This part closes the driven end of a flail mulcher's hood, which is 520 mm wide and rises 210 mm above the rotor's axis, and it carries both the rotor's bearing and the motor. The rotor, with a 40 mm shaft and blades that sweep 175 mm, should go in complete from below; its bearing has a 16 mm flange with four M14 × 30 bolts on a 102 mm square. The motor, of 125 N m, has a 101.6 mm pilot, two M12 bolts 146 mm apart and a flange 122 mm high, which lies on the hood's side of the plate; it sits 303 mm above the axis and must drop about 30 mm to take the belt and rise 10 to tighten it. A belt guard that ends 380 mm up is held by M8 screws 130 mm to each side, 50 mm below and 140 mm above the axis; 12 are needed a year.

Bearing and motor sit on one plate, so that the belt's pull stays within it. It is 15 mm S355, laser cut and tapped: an M14 × 30 bolt through the 16 mm flange then holds in 14 mm of thread, one diameter, without nuts inside the hood.

A slot 56 mm wide, open below, lets the 40 mm shaft rise into place, so the rotor goes in whole and already balanced. The bearing bolts stand 51 mm out, which leaves 16 mm of plate between slot and thread. Below the bearing, whose flange ends 65 mm down, the bare slot would stay open beside the blades, and stones could fly out of it. The plate therefore has four M8 threads, 45 mm to each side, 105 and 175 mm below the axis. They hold a 6 mm steel cover, 120 mm wide, that shuts the slot from 90 to 190 mm down once the rotor is in; above it the belt guard, which reaches 88 mm down, covers the slot. The cover is a piece of its own, asked of the hood's designer with four M8 × 16 screws, which end 5 mm short of the plate's inner face. The rotor must not run without it.

Three upright slots guide the motor, one 102 mm wide for its pilot and two of 13 mm for its bolts. They allow 33 mm down and 10 mm up, but the motor's flange reaches 61 mm below its axis and lands on the hood after 303 − 61 − 210 = 32 mm. A 5 mm fillet on top of the hood would leave only 27 mm, so the middle 80 mm of that seam is welded from inside the hood.

The lower edge is 195 mm below the axis, 20 mm under the blade tips. With its 60 mm corners it serves as a skid and keeps the blades off the ground. The plate stands out past the hood all round, which gives the weld a ledge.

The part in build123d (millimetres):

```python
"""Hood drive end. The origin is on the rotor's axis; Y points up, also for the heights named Z, and the thickness runs along Z."""

import math
from build123d import *

def corners(dx, dy, about=(0, 0)):
    return [(about[0] + sx * dx / 2, about[1] + sy * dy / 2) for sx in (-1, 1) for sy in (-1, 1)]


WELD_GAP = 0.4  # the play of the motor's pilot across its slot
M8 = 8
M12 = 12
M14 = 14
CLEAR = {3: 3.4, 4: 4.5, 6: 7, 8: 9, 10: 11, 12: 14, 14: 16, 16: 18, 20: 22}
CUT = Mode.SUBTRACT
HOOD_SECTION = [(260, -20), (260, 70), (130, 210)]
HOOD_END_T = 15
HOOD_TOP = HOOD_SECTION[2][1]
SHAFT_SLOT = 28
END_OUTLINE = [(SHAFT_SLOT, -195), (200, -195, 60), (310, -70, 30), (310, 40, 30), (140, HOOD_TOP + 12, 20)]
BEARING_BOLTS = corners(102, 102)
MOTOR_Z = 303
TAKE_UP = (-33, 10)
MOTOR_PILOT = 101.6
MOTOR_BOLTS = [(-73, 0), (73, 0)]
GUARD_HALF = 100
GUARD_Z = (-85, 377)
GUARD_T = 3
GUARD_SCREWS = corners(260, 190, (0, 45))
COVER_SCREWS = corners(90, 70, (0, -140))  # they hold the cover that shuts the shaft's slot below the belt guard


def both_sides(points):
    """A half outline, and its mirror image in the second axis."""
    return [*points, *[(-p[0], *p[1:]) for p in reversed(points) if p[0]]]


def outline(points, mode=Mode.ADD):
    """A polygon in the open sketch; a third number rounds that corner."""
    ends, edges = [], []
    for before, corner, after in zip([points[-1], *points], points, [*points[1:], points[0]]):
        at_corner, radius = Vector(corner[:2]), corner[2] if len(corner) > 2 else 0
        back, on = (Vector(before[:2]) - at_corner).normalized(), (Vector(after[:2]) - at_corner).normalized()
        half = math.acos(max(-1, back.dot(on))) / 2
        ends.append((at_corner + back * (radius / math.tan(half)), at_corner + on * (radius / math.tan(half))))
        if radius:
            edges.append(Edge.make_three_point_arc(ends[-1][0], at_corner + (back + on).normalized() * (radius / math.sin(half) - radius), ends[-1][1]))
    close_outline(ends, edges, mode)


def close_outline(ends, arcs, mode):
    lines = [Edge.make_line(a[1], b[0]) for a, b in zip(ends, [*ends[1:], ends[0]]) if (a[1] - b[0]).length > 1e-6]
    face = Face(Wire([*arcs, *lines]))
    add(face if face.normal_at().Z > 0 else -face, mode=mode)


def holes(diameter, *points):
    with Locations(*[tuple(p[:2]) for p in points]):
        Circle(diameter / 2, mode=CUT)


def hood_end(crown):
    """Adds an end plate: skid, a slot that lets the rotor in from below, and the bearing's bolt holes."""
    outline(both_sides([(0, SHAFT_SLOT), (SHAFT_SLOT, SHAFT_SLOT, 26), *END_OUTLINE, *crown])[1:])
    holes(M14, *BEARING_BOLTS)


with BuildPart() as piece:
    with BuildSketch():
        hood_end([(GUARD_HALF + 5, GUARD_Z[1] + GUARD_T, 15)])
        for y, size in [(0, MOTOR_PILOT + WELD_GAP), *[(y, CLEAR[M12] - 1) for y, _ in MOTOR_BOLTS]]:  # the motor slides down to take the belt, and up to tension it
            with Locations((y, MOTOR_Z + sum(TAKE_UP) / 2)):
                SlotCenterToCenter(TAKE_UP[1] - TAKE_UP[0], size, rotation=90, mode=CUT)
        holes(M8, *GUARD_SCREWS, *COVER_SCREWS)
    extrude(amount=HOOD_END_T)

result = piece.part
```
